A small servo turns a distance sensor on a robot car and rides along with it. A holder split in two at y = 0 grips the servo; this is its -y half. Datum: the pan axis, z from the deck, sensor facing -x.
- Servo: case 22.8 x 12.2, from x -16.7 to 6.1; ears 32.3 long, at z 18.1 to 20.6. The case runs through, above and below.
- Other half: meets it at y = 0; 2 mm tapping screws, 14 long, enter from this side at (x -19.7, z 25) and (9.4, 25).
- Sensor board: 43 x 20, its back at x -22.5, centred on y -4.5, z 26.6; held by 2.5 mm cable ties.
- A tilt cradle may be added later, on a pivot 4 across at x -25, z 42.5, starting from y -13.
- The fixed base below ends at z 9.3.
- The load is only the head's own 30 g and knocks. 10,000 a year.

Everything this half has to grip lies across the y axis, so I draw the mould along y. Servo pocket, arm, pivot and screw holes then all come out without slides. The material is PA6, which survives knocks on a thin arm.

The body is a tub 8 deep, which leaves 1.9 beside the servo. The ears lie in a slot with 0.3 of play in length and height at the split, which the draft narrows to 0.15 at the slot's floor, and closing the halves traps them, so the servo needs no screws of its own. The screw holes are 2.2 here, so the screws pass freely and bite in the other half.

The tub's front is flat at x -22.5 and backs the sensor. A 2 mm shelf runs out to an arm 2.5 thick at y -13, with two small gussets under the shelf. A window in the arm lets the cable tie through. At z 42.5 the arm carries the tilt pivot, 4 across and 3 long. The shelf's ends lean 3 degrees, so that the mould's halves shut there without scraping.

CAD program (CadQuery, mm):

```python
"""Left yoke."""

import math
import cadquery as cq

DRAFT = 1
SHUT_OFF = 3  # the lean of an edge along which the halves of a mould shut on each other
HORN_Z = 5.6
SERVO_L, SERVO_W, SERVO_EARS, SERVO_EAR_T, SERVO_AXIS = 22.8, 12.2, 32.3, 2.5, 6.1  # SG90 pattern
SERVO_UP = 6.8
SERVO_COLLAR_H = 4
SPLINE_H = 3
SERVO_MID = SERVO_AXIS - SERVO_L / 2
HORN_WEB = 1.2
SERVO_Z = HORN_Z + HORN_WEB + SPLINE_H + SERVO_COLLAR_H + SERVO_UP
YOKE_FRONT, YOKE_REAR, YOKE_LOW, YOKE_TOP, YOKE_HALF_W = -22.5, 12.5, 16.6, 30, 8
SHELF_T, ARM_T = 2, 2.5
ARM_Y = 13  # inner face of the arm
TILT_X, TILT_Z, ARM_TIP_R = -25, 42.5, 5.3
ARM_KNEE_X, STRUT_X, STRUT_W = -12.5, -19, 5
YOKE_SCREWS = [(-19.7, 25), (9.4, 25)]


def shut_off(length):
    """How far such an edge leans over its length."""
    return length * math.tan(math.radians(SHUT_OFF))


def yoke_plane(y):
    """Sketch plane at y from the split; its x and y are the head's x and z."""
    return cq.Workplane("XZ", origin=(0, -y, 0))


def shelf_rise(y):
    """The shelf's top climbs away from the split, which is its draft."""
    return y * math.tan(math.radians(0.7))


def servo_pocket():
    """The servo's case passes through the yoke, and its ears lie in a slot. Under the ears the opening widens toward the split"""
    ears_z, case_l = SERVO_Z - SERVO_EAR_T / 2, SERVO_L + 0.25
    case, ears = (ears_z + YOKE_TOP / 2, case_l, YOKE_TOP, 0.7), (ears_z, SERVO_EARS + 0.3, SERVO_EAR_T + 0.3, 0.7)
    opening = (ears_z - YOKE_TOP / 2, case_l + shut_off(SERVO_W), YOKE_TOP, SHUT_OFF)
    pocket = cq.Workplane()
    for z, length, height, taper in (case, ears, opening):
        pocket = pocket.union(yoke_plane(0).moveTo(SERVO_MID, z).rect(length, height).extrude(SERVO_W / 2, taper=taper))
    return pocket


def yoke_half():
    rear = YOKE_REAR - 2.5
    foot, inset = YOKE_TOP + shelf_rise(ARM_Y), shut_off(ARM_Y)  # the shelf narrows toward the arm
    length, tub_h = YOKE_REAR - YOKE_FRONT, YOKE_TOP - SHELF_T / 2 - YOKE_LOW

    tub = cq.Sketch().rect(length, tub_h).vertices("<Y").fillet(1).reset()
    half = (
        yoke_plane(0)
        .center(YOKE_FRONT + length / 2, YOKE_LOW + tub_h / 2)
        .placeSketch(tub)
        .extrude(YOKE_HALF_W, taper=0.7)
    )

    root = (
        yoke_plane(0)
        .moveTo(YOKE_FRONT, YOKE_TOP - SHELF_T - 0.4)
        .rect(length, SHELF_T + 0.4, centered=False)
        .extrude(ARM_T)
    )
    shelf = (
        yoke_plane(0)
        .moveTo(YOKE_FRONT, YOKE_TOP - SHELF_T - 0.4)
        .rect(length, SHELF_T + 0.4, centered=False)
        .workplane(offset=ARM_Y)
        .moveTo(YOKE_FRONT + inset, foot - SHELF_T)
        .rect(length - 2 * inset, SHELF_T, centered=False)
        .loft()
    )

    arm = (
        yoke_plane(ARM_Y)
        .polyline([
            (YOKE_FRONT + inset, foot - SHELF_T), (YOKE_REAR - inset, foot - SHELF_T), (YOKE_REAR - inset, foot), (rear, foot),
            (ARM_KNEE_X, TILT_Z + ARM_TIP_R), (TILT_X, TILT_Z + ARM_TIP_R), (TILT_X, TILT_Z - ARM_TIP_R),
            (STRUT_X, TILT_Z - ARM_TIP_R + 0.8), (STRUT_X, foot), (YOKE_FRONT + inset, foot),
        ])
        .close()
        .extrude(ARM_T)
        .edges(cq.selectors.NearestToPointSelector((ARM_KNEE_X, -ARM_Y - ARM_T / 2, TILT_Z + ARM_TIP_R)))
        .fillet(6)
    )
    tip = yoke_plane(ARM_Y).moveTo(TILT_X, TILT_Z).circle(ARM_TIP_R).extrude(ARM_T)
    window = (
        yoke_plane(ARM_Y)
        .polyline([(STRUT_X + STRUT_W, foot), (1, foot), (-9.5, foot + 7.5), (STRUT_X + STRUT_W, foot + 7.5)])
        .close()
        .extrude(ARM_T)
    )
    half = half.union(shelf).union(root).union(arm.union(tip).cut(window))

    for x in (-12, 2):  # gussets
        gusset = (
            cq.Workplane("YZ", origin=(x, 0, 0))
            .polyline([(-YOKE_HALF_W + 0.5, YOKE_TOP - 5.5), (-ARM_Y + 1, YOKE_TOP - 1.5), (-YOKE_HALF_W + 0.5, YOKE_TOP - 1.5)])
            .close()
            .extrude(0.6, both=True)
        )
        half = half.union(gusset)
    return half.cut(servo_pocket())


# pivot of the tilt cradle, which isn't fitted
pivot = cq.Workplane("ZX", origin=(TILT_X, -ARM_Y, TILT_Z)).circle(2).extrude(3, taper=DRAFT)
collar = yoke_plane(ARM_Y + ARM_T).moveTo(TILT_X, TILT_Z).circle(3.4).circle(1.9).extrude(1.5)
screws = yoke_plane(0).pushPoints(YOKE_SCREWS).circle(1.1).extrude(YOKE_HALF_W)

result = yoke_half().union(pivot).union(collar).cut(screws)
```
